A belt-drive motor stands on a small floor plate that swings to tighten the belt. Two of these ribs hang under the plate and connect it to the frame. All positions are from the pivot, an M6 bolt in the frame.

The plate's underside is 18.1 mm above the pivot, and reaches from 15.5 mm ahead of it to 118.5 mm behind. A second M6 bolt, also fixed in the frame, clamps the rib 102 mm behind and 24 mm below the pivot. From the position described, the motor must swing 6° up and 14° down. A frame member's face stands 125 mm behind the pivot and must not be touched.

The belt overhangs, so the worse rib sees a 600 N pull on a line 80 mm from the pivot. Wet surroundings; 600 ribs a year.

The swing needs a round hole at the pivot and a curved slot at the clamp. The clamp bolt lies √(102² + 24²) = 104.8 mm from the pivot, so the slot is an arc of that radius, 20° long: 6° below the bolt's place and 14° above it, because the rib moves and the bolt does not. Hole and slot are both 6.6 mm wide.

The rib is a shallow web, 28 mm high under the plate, with a tail reaching 44 mm below the pivot only where the slot needs it. Its top rear corner comes closest to the frame member: it swings at 117.4 mm from the pivot and clears the face by 7.6 mm.

The clamp must hold 600 × 80 / 105 = 460 N, which a tight M6 bolt does by friction. Stainless plate of 3.42 mm is ample. It is laser-cut, slot and all, and TIG-welded under the floor plate.

CAD program (CadQuery, mm):

```python
"""Motor rib. Drawn in the machine's (y, z), y back from the front legs and z up from the ground, so that the pivot lies at (80, 222); welded under the motor's floor plate, with the pivot hole and the clamping slot"""

from math import atan2, cos, degrees, radians, sin
import cadquery as cq

PLATE = 3.42
M6_CLEAR = 6.6
MOTOR_H = 71
MOTOR = cq.Vector(131.5, 314.5)
SWING_PIN, SWING_CLAMP, SWING_UP, SWING_DOWN = cq.Vector(80, 222), cq.Vector(182, 198), 6, 14
SWING_EDGE = 10


def heading(start, end):
    return degrees(atan2((end - start).y, (end - start).x))


def swing_point(radius, angle):
    """The point at this radius and angle about the motor's pivot."""
    return (SWING_PIN.x + radius * cos(radians(angle)), SWING_PIN.y + radius * sin(radians(angle)))


front, back, top = SWING_PIN.x - SWING_EDGE, SWING_CLAMP.x + 14, MOTOR.y - MOTOR_H - PLATE
waist, bottom = SWING_PIN.y - SWING_EDGE, SWING_CLAMP.y - 2 * SWING_EDGE

# The arc that the clamp runs through about the motor's pivot, on the frame as the motor sees it
radius = (SWING_CLAMP - SWING_PIN).Length
start = heading(SWING_PIN, SWING_CLAMP) - SWING_UP
end = start + SWING_UP + SWING_DOWN
middle = (start + end) / 2
inner, outer = radius - M6_CLEAR / 2, radius + M6_CLEAR / 2

rib = (
    cq.Workplane("XY")
    .polyline([(front, top), (front, waist), (back - 45, waist), (back - 28, bottom), (back - 6, bottom), (back, waist), (back, top)])
    .close()
    # clamping slot
    .moveTo(*swing_point(inner, start))
    .threePointArc(swing_point(inner, middle), swing_point(inner, end))
    .tangentArcPoint(swing_point(outer, end), relative=False)
    .threePointArc(swing_point(outer, middle), swing_point(outer, start))
    .tangentArcPoint(swing_point(inner, start), relative=False)
    .close()
    # pivot hole
    .moveTo(SWING_PIN.x, SWING_PIN.y)
    .circle(M6_CLEAR / 2)
    .extrude(PLATE)
)

result = rib
```
